The last minus pole in a toy's row of AA cells needs a contact that passes the current to a wire above the battery bay. Datum: middle of the contact's lower edge, y up, z toward the cell, millimetres.
- The cell's axis is at y 7.2. A bought conical steel spring, 8.2 across at its base, touches the pole. It is joined to the contact there and presses back with 5.5 to 7.5 N.
- The slot that holds the contact is open below, 10.5 wide and 0.6 across at its mouth, and narrows to 10.2 and 0.3 at its end, at y 12.7.
- Above it, a slit 3.8 wide leads through the bay's roof, whose top is at y 15.8. A 26 AWG wire is soldered on above that.
- Up to 2.2 A.
- Pushed in by hand, it must not drop out when the cells are changed.
- 100,000 a year, one in each car.

The bought spring does all the moving, so this contact is a flat stamping with no bends. It is cut from 0.15 mm strip, thin enough for the slot. Spring steel keeps it flat under the spring's 7.5 N, with the bay's wall behind it. Copper and nickel plating lowers its resistance and lets solder take.

The plate is 10.2 mm wide and 12.6 high, which gives the 8.2 mm spring a full seat to be spot-welded on. One barb on each side, 0.2 mm proud, holds it in the slot.

A tag 3 mm wide runs up through the slit to y 19.5 and stands 3.7 mm above the roof. That keeps the soldering iron off the plastic. A 1.3 mm hole near its end holds the wire while it is soldered.

CAD program (CadQuery, mm):

```python
"""Minus contact."""

import cadquery as cq

CONTACT_T, CONTACT_W, CONTACT_H = 0.15, 10.4, 12.6
TAG_W, TAG_H, TAG_HOLE = 3, 19.5, 1.3  # solder tag of an end contact
BARB = [(-0.1, 2), (0.1, 2), (-0.1, 4)]  # out from the slot's side, and up

right = [
    (CONTACT_W / 2 - 0.1, 0),
    *((CONTACT_W / 2 + x, y) for x, y in BARB),
    (CONTACT_W / 2 - 0.15, CONTACT_H - 0.6),
    (CONTACT_W / 2 - 0.7, CONTACT_H),
    (TAG_W / 2, CONTACT_H),
    (TAG_W / 2, TAG_H - 0.5),
    (TAG_W / 2 - 0.5, TAG_H),
]

plate = (
    cq.Workplane("XY")
    .polyline(right + [(-x, y) for x, y in right[::-1]])
    .close()
    .moveTo(0, TAG_H - TAG_W / 2)
    .circle(TAG_HOLE / 2)
    .extrude(CONTACT_T)
)

result = plate
```
